- Closes one side of a robot's upper arm. The right side hides a belt drive, the left side cables.
- Datum: the elbow joint's axis on the arm's flat rim, z up along the arm, mm.
- Rim edge, the same on both sides: radius 62.5 about the datum and 48.5 about a point 187.5 below it, joined on each side by a hollow arc of radius 401.5 about (±451, -120) and straights tangent to it.
- M3 threads at (±58.3, 0), (0, 58.3), (±44.3, -187.5), (0, -231.8).
- Pulleys and a shaft end turn up to 9.5 above the rim.
- A foam gasket, 1.5 thick, seals best at 1.
- The outside may stand 25 above the rim.
- Oil mist, knocks from workpieces.
- 1,600 a year, two on each arm.

Both rims are alike and symmetrical about the arm's centre line, so one cover fits either side and one mould makes all 1,600. The material is ABS, with a 2.5 mm wall for knocks and 2° of draft; round the notches the wall is 2 mm and the draft 1°.

The cover is 22 mm high. Its inside lies 19.5 mm above its own edge, and the gasket adds 1 mm, so the pulleys run 11 mm clear. A cover 12 mm high would clear them by 1 mm, which is too little for knocks: over the elbow the flat top spans a radius of about 60 mm, and 20 to 50 N at its middle, by how firmly its edge is held, bows it by 1 mm onto the turning pulley and shaft end. To bow it by 11 mm takes at least 11 times as much, 220 N or more, since a plate stiffens as it bows. The cover stands 23 mm above the rim, within the 25 allowed. The outer edge is rounded by 5 mm.

Six M3 screws sit low in notches that open to the rim. A well closed all round would leave too thin a wall beside the edge. Each screw pulls a 1 mm foot onto the arm, which stops the gasket at its right thickness. The tool needs no slides.

CAD program (build123d, mm):

```python
"""Arm cover. x lies across the arm, y up along it, z outward; the elbow joint's axis is at y = 390, the arm's rim at z = -1."""

import functools
import math
from collections import namedtuple
from build123d import *

UPPER_ARM = 390
J3_AT = (0, UPPER_ARM)
DRAFT = 1
COVER_DRAFT = 2
SLOPE = math.tan(math.radians(DRAFT))
COVER_WALL, COVER_SEAT, NOTCH = 2.5, 3, 7.2
GASKET_GAP = 1
COVER_FOOT = 5.4
CLEAR = {2.5: 2.9, 3: 3.4, 4: 4.5, 5: 5.5, 6: 6.6, 8: 9, 10: 11}
Servo = namedtuple("Servo", "frame corner flange pilot spigot pcd screw screws shaft shaft_l key stator brake_d brake encoder_d encoder socket")
S400 = Servo(60, 80, 7, 50, 3, 70, 4, 4, 14, 30, 5, 60, 58, 30, 50, 25, 108)
BELT_PITCH = 5
Pulley = namedtuple("Pulley", "teeth face flange hub_d hub bore key")
P_J3 = Pulley(32, 10, 1.5, 26, 6, S400.shaft, S400.key)
J3_BELT = 535


def belt_span(length, large, small):
    straight, step = length - (large.teeth + small.teeth) * BELT_PITCH / 2, (large.teeth - small.teeth) * BELT_PITCH / math.pi
    return (straight + math.sqrt(straight ** 2 - 2 * step ** 2)) / 4


J3_SPAN = belt_span(J3_BELT, P_J3, P_J3)
J3_MOTOR = (0, UPPER_ARM - J3_SPAN)
CHEEK_LOW_R, CHEEK_TOP_R, WAIST_R, WAIST_Z, WAIST = 50, 64, 400, 270, 51
CHEEK_RIM = 85
ARM_COVER = 108  # the cover's outside, from the arm's middle as the rim is; its inside runs 11 clear of the pulleys
ARM_SCREWS = [(r * i, z + r * j) for z, r, up in ((UPPER_ARM, 58.3, 1), (J3_MOTOR[1], 44.3, -1)) for i, j in ((1, 0), (0, up), (-1, 0))]
SHEETS = {"X": Plane.YZ, "Y": Plane.XZ, "Z": Plane.XY}


def way(up):
    """The unit vector of "+X", "-Y" and so on."""
    return Vector(*[(up[1] == name) * (1 if up[0] == "+" else -1) for name in "XYZ"])


def plane_at(up, level):
    """The plane square to `up` at that coordinate; its own axes are the piece's other two, in order."""
    return Plane(way("+" + up[1]) * level, SHEETS[up[1]].x_dir, SHEETS[up[1]].z_dir)


def upward(face):
    return face if face.normal_at().Z > 0 else -face


def wrap(*wheels, inset=0):
    """The face inside a band laid anticlockwise round circles (x, y, r); r < 0 is a hollow curve, r = 0 a corner."""
    runs, wheels = [], [(x, y, r and r - inset) for x, y, r in wheels]
    for (ax, ay, ar), (bx, by, br) in zip(wheels, wheels[1:] + wheels[:1]):
        out = math.atan2(by - ay, bx - ax) - math.acos((ar - br) / math.hypot(bx - ax, by - ay))
        runs.append(Edge.make_line(*[(x + r * math.cos(out), y + r * math.sin(out)) for x, y, r in ((ax, ay, ar), (bx, by, br))]))
    arcs = [Edge.make_tangent_arc(a @ 1, a % 1, b @ 0) for a, b in zip(runs, runs[1:] + runs[:1]) if (a @ 1 - b @ 0).length > 1e-6]
    return upward(Face(Wire(runs + arcs)))


def disc(d, at=(0, 0)):
    return Face(Wire.make_circle(d / 2, Plane((*at, 0))))


def prism(face, up, start, end, draft=0, edge=0):
    """The face drawn from one level to another along `up`, narrowing by the draft, its far edge rounded."""
    plane, run = plane_at(up, start), Vector(0, 0, abs(end - start))
    solid = Solid.extrude_taper(face, run, draft) if draft else Solid.extrude(face, run)
    if edge:
        solid = solid.fillet(edge, solid.faces().sort_by(Axis.Z)[-1].edges())
    return plane * (solid if plane.z_dir.dot(way("+" + up[1])) * (end - start) > 0 else solid.mirror(Plane.XY))


def rod(d, up, start, end, at=(0, 0), draft=0, edge=0):
    return prism(disc(d, at), up, start, end, draft, edge)


def spun(profile, at=Location()):
    """A solid of revolution about z from points (r, z)."""
    return at * Solid.revolve(Face(Wire.make_polygon([(r, 0, z) for r, z in profile])), 360, Axis.Z)


def cheek_profile(inset=0):
    return wrap((*J3_MOTOR, CHEEK_LOW_R), (WAIST + WAIST_R, WAIST_Z, -WAIST_R), (*J3_AT, CHEEK_TOP_R), (-WAIST - WAIST_R, WAIST_Z, -WAIST_R), inset=inset)


ARM_NOTCHES = [(1, 0), (0, 1), (-1, 0), (1, 0), (0, -1), (-1, 0)]


def notch_outline(spot, outward, width):
    return wrap((*spot, width / 2), (spot[0] + 12 * outward[0], spot[1] + 12 * outward[1], width / 2))


def notch(spot, outward, width, start, end, draft):
    return prism(notch_outline(spot, outward, width), "+Z", start, end, draft)


def notches(screws, outwards, height):
    """What the cavity's steel takes from a cover at its screws."""
    flare = 2 * (height + 1 - COVER_SEAT) * SLOPE
    return [notch(spot, out, NOTCH + flare, height + 1, COVER_SEAT, DRAFT) for spot, out in zip(screws, outwards)]


def notch_walls(screws, outwards, height):
    """What the core leaves standing behind the notches."""
    flare = 2 * (height + 2) * SLOPE
    return [notch(spot, out, NOTCH + 2 * COVER_WALL - 1 + flare, height + 1, -1, DRAFT) for spot, out in zip(screws, outwards)]


def screw_pins(screws):
    return [rod(CLEAR[3], "+Z", 0, COVER_SEAT, spot) for spot in screws]


def cover_feet(screws):
    """The screws draw these onto the casting, which sets the gasket's squeeze."""
    return [Pos(*spot, -GASKET_GAP) * make_tube(CLEAR[3], COVER_FOOT, GASKET_GAP) for spot in screws]


def shell(outer, room, screws):
    with BuildPart() as cover:
        add(outer)
        add(room, mode=Mode.SUBTRACT)
        add(cover_feet(screws))
        add(screw_pins(screws), mode=Mode.SUBTRACT)
    return cover.part


def dished(profile, height, edge, screws, outwards):
    """Outer body and room of a flat cover; profile(inset) is its outline."""
    outer = prism(profile(0), "+Z", 0, height, COVER_DRAFT, edge).cut(*notches(screws, outwards, height))
    room = prism(profile(COVER_WALL), "+Z", 0, height - COVER_WALL, COVER_DRAFT, edge - COVER_WALL).cut(*notch_walls(screws, outwards, height))
    return outer, room


def arm_cover_profile(inset=0):
    return cheek_profile(CHEEK_RIM * SLOPE + inset)


@functools.cache
def arm_cover_bodies():
    return dished(arm_cover_profile, ARM_COVER - CHEEK_RIM - GASKET_GAP, 5, ARM_SCREWS, ARM_NOTCHES)


@functools.cache
def make_arm_cover():
    return shell(*arm_cover_bodies(), ARM_SCREWS)


@functools.cache
def make_tube(bore, d, length):
    """A plain tube that stands on z = 0; here, the foot under a screw."""
    return spun([(bore / 2, 0), (d / 2, 0), (d / 2, length), (bore / 2, length)])


result = make_arm_cover()
```
